This part turns by hand into a recess in a 10 kg drone battery and holds it down in flight. Gloves are likely, and batteries change after every flight.

All positions are from the pivot, x toward the battery. The pivot is a shoulder screw, 6 mm in diameter, whose shoulder is 5 mm long. The battery's face is at x = 20.5. Its recess is 9.6 mm deep, 54 mm wide and 6.8 mm high, and its floor is level with the top of the post that carries the pivot. That post is 14 mm wide and reaches back to x = -22. A bought index plunger with an M6 thread and a 3 mm pin must sit at x = -14, over a hole in the post.

Two toes at the battery's far end sit in slots and come free if it slides 3.9 mm toward the pivot, which the latch must prevent. The battery pulls up on the latch with 150 N at 3 g; the toes take the other half. Four an aircraft, which makes 600 a year.

The latch is a flat bar with round ends, so it can swing into the recess from either side without a corner catching. It reaches 9 mm into the battery, 0.6 mm short of the recess's back, so the battery can slide only that far and its toes stay in their slots. The latch's tail ends level with the post, which supports it when the battery pulls up.

The shoulder's 5 mm sets the thickness: 4.76 mm plate leaves 0.24 mm of play, so the latch turns freely with the screw tight. At 20 mm wide, the weakest section is at the pivot hole. There 150 N x 25 mm bends (20 - 6.1) x 4.76² / 6 = 52 mm³, which gives 71 MPa, under a third of the alloy's yield.

It is laser-cut from 6061-T6. The 6.1 mm pivot hole and the M6 thread for the plunger are made in a jig, since both need a truer hole than the laser leaves. Tumbling rounds the edges for the hand, and anodising follows.

The model, in FreeCAD:

```python
"""Pack latch. Turned into the pack's recess, it holds the pack down and keeps its toes in their slots; its plunger then drops into the post."""

import FreeCAD as App
import Part
from FreeCAD import Vector

PACK_X = 0.5
LATCH_X = -20
LATCH_T = 4.76
LATCH_W = 20
LATCH_BITE = 9
LATCH_PIN_X = -14
LATCH_PIVOT_HOLE = 6.1
LATCH_POST_X = (-22, 12)

nose, tail = PACK_X + LATCH_BITE - LATCH_X, -LATCH_POST_X[0]
r = LATCH_W / 2
x0, x1 = r - tail, nose - r

outline = Part.Wire([
    Part.LineSegment(Vector(x0, -r, 0), Vector(x1, -r, 0)).toShape(),
    Part.Arc(Vector(x1, -r, 0), Vector(nose, 0, 0), Vector(x1, r, 0)).toShape(),
    Part.LineSegment(Vector(x1, r, 0), Vector(x0, r, 0)).toShape(),
    Part.Arc(Vector(x0, r, 0), Vector(-tail, 0, 0), Vector(x0, -r, 0)).toShape(),
])
latch = Part.Face(outline).extrude(Vector(0, 0, LATCH_T))

pivot_hole = Part.makeCylinder(LATCH_PIVOT_HOLE / 2, LATCH_T)
tapped_hole = Part.makeCylinder(6 / 2, LATCH_T, Vector(LATCH_PIN_X, 0, 0))
latch = latch.cut(pivot_hole).cut(tapped_hole)

result = latch
Part.show(result)
```
